Please design the piece that holds a cable where it enters a housing. The cable links a hand exoskeleton to its drive box and has one at each end, so 100 a year. Datum is the housing's outer face, on the cable's axis. The wall is 6 mm thick with a 12 mm hole, split so the halves close round the piece. In the tighter housing the room behind the wall is 18 wide, 12 high and 2.8 deep. The cable's rubber sleeving is 12 mm outside and 9.4 inside, and ends 2 mm outside the wall. Five conduits inside it run on through, in a bundle 8.4 across. The cable is tugged, bent and twisted as the arm moves, and must neither pull out nor turn. Indoors, wiped with disinfectant.

It has to give with the cable, so I press it in EPDM round a stepped core; a two-plate mould parting along the axis is cheap enough for 100 a year.

A neck 12 mm across fills the hole, and a flange 17 mm across and 2.5 thick sits behind the wall, where it can't be pulled through. Two flats bring the flange to 11.8 mm one way, which fits the 12 mm room and stops it from turning there. The drive box is 35 mm high inside, so its floor and lid are out of the flats' reach, and friction can't do their work: the neck and the hole are both 12 mm, so nothing squeezes the rubber. I'm therefore asking the box's designer for a ledge behind the wall in each half, 18 mm wide, 2.8 mm deep and ending 6 mm from the axis, so that the flats sit in a 12 mm room there too. Without these ledges the piece can turn in the box. Outside, a collar stands 13 mm proud and tapers from 15 to 13.8 mm.

The sleeving goes 11 mm into the collar, against a step, and is glued there. From the step inward the bore is 9.4 mm, the same as the sleeving's, so the conduits pass without an edge.

The model, in OpenSCAD:

```openscad
// Strain relief. Along z from the housing's outer face.

$fn = 96;
eps = 0.01;

JACKET_D = 12;
JACKET_BORE = 9.4;
RELIEF_D = 15;
RELIEF_END_D = 13.8;
RELIEF_L = 13;
RELIEF_NECK = 12;
RELIEF_NECK_L = 6;
RELIEF_FLANGE = 17;
RELIEF_FLANGE_T = 2.5;
JACKET_SEAT = 2;

inner = -RELIEF_NECK_L - RELIEF_FLANGE_T;

module flange() {
    translate([0, 0, inner])
        linear_extrude(RELIEF_FLANGE_T)
            intersection() {
                circle(d = RELIEF_FLANGE);
                // flats, which keep it from turning
                square([RELIEF_NECK - 0.2, 2 * RELIEF_FLANGE], center = true);
            }
}

module body() {
    rotate_extrude()
        polygon([
            [0, -RELIEF_NECK_L],
            [RELIEF_NECK / 2, -RELIEF_NECK_L],
            [RELIEF_NECK / 2, 0],
            [RELIEF_D / 2, 0],
            [RELIEF_END_D / 2, RELIEF_L],
            [0, RELIEF_L]
        ]);
}

module jacket_bore() {
    translate([0, 0, inner - eps])
        cylinder(d = JACKET_BORE, h = JACKET_SEAT - inner + 2 * eps);
    translate([0, 0, JACKET_SEAT])
        cylinder(d = JACKET_D, h = RELIEF_L - JACKET_SEAT + eps);
}

difference() {
    union() {
        flange();
        body();
    }
    jacket_bore();
}
```
